Between the motor and gearhead of a finger actuator sits an end plate that closes the motor, holds the rotor's front bearing and lines up the two units. Take the gearhead's end face as zero, plus toward the gearhead.

The motor's can is 304 stainless, 13 mm outside and 12.2 mm bore, and ends at -0.5. The stator iron starts at -1.7. The ball bearing, 1.5 × 4 × 2 mm, lies from -1.7 to 0.3; its inner ring is 2.3 mm outside and its outer ring 3.4 mm inside. The gearhead's case, also 304, has an 8.8 mm bore and 10 mm outside. A loose washer of 8.5 mm must be kept from coming nearer than 0.7. The rotor is put in from the motor's side with a 2.35 mm gear already on its shaft.

The joints must keep grease and dust apart. The outside may not pass 13 mm, as the motor lies in a cradle. The bearing is preloaded with 0.9 N. Make 3,000 a year.

What matters is that rotor, stator and gearhead share one axis. The can's spigot and the bearing seat are therefore turned in one chucking, and the gearhead's pilot in a second. The material is 304, like both neighbours, so the joints can be laser-welded tight.

The spigot is 12.18 mm across and 1.2 mm long, and its end stops the stator. A rim 0.5 mm thick and 13 mm across meets the can's end. On the other side the pilot is 8.78 mm across and 0.7 mm long, and its face backs the washer.

The bearing seat is 4.02 mm across and 2 mm deep, so the bearing ends flush. Behind it a 0.4 mm lip is left, with a 3.3 mm hole. That lip touches only the outer ring, clears the inner one by 0.5 mm all round, and lets the 2.35 mm gear through. Chamfers of 0.3 mm lead in the can and the bearing.

CAD program (CadQuery, mm):

```python
"""Front plate."""

import cadquery as cq

PILOT_PLAY = 0.02  # comes off each spigot that is welded in
SEAT_PLAY = 0.02  # in each close seat that is glued
EDGE = 0.1
LEAD_IN = 0.3
MOTOR_BEARING = (1.5, 4, 2, 2.3, 3.4)  # 681XZZ
FRONT_SEAT_D = MOTOR_BEARING[1] + SEAT_PLAY
MOTOR_SEAT_L = MOTOR_BEARING[2]
PILOT_D = 8.8
MOTOR_PILOT_L = 0.7
MOTOR_D = 13
PLATE_RIM = 0.5
PLATE_EDGE = 0.15
CAN_BORE = 12.2
PLATE_SPIGOT_L = 1.2
PLATE_HOLE_D = 3.3

spigot, pilot, seat = CAN_BORE - PILOT_PLAY, PILOT_D - PILOT_PLAY, FRONT_SEAT_D
start = -PLATE_RIM - PLATE_SPIGOT_L
plate = (
    cq.Workplane("XY", origin=(0, 0, start))
    .circle(spigot / 2).extrude(PLATE_SPIGOT_L)
    .faces(">Z").workplane().circle(MOTOR_D / 2).extrude(PLATE_RIM)
    .faces(">Z").edges().chamfer(PLATE_EDGE)
    .faces(">Z").workplane().circle(pilot / 2).extrude(MOTOR_PILOT_L)
    .faces(">Z").edges().chamfer(EDGE)
    .faces("<Z").workplane().cboreHole(PLATE_HOLE_D, seat, MOTOR_SEAT_L)
    .faces("<Z").edges().chamfer(LEAD_IN)
)

result = plate
```
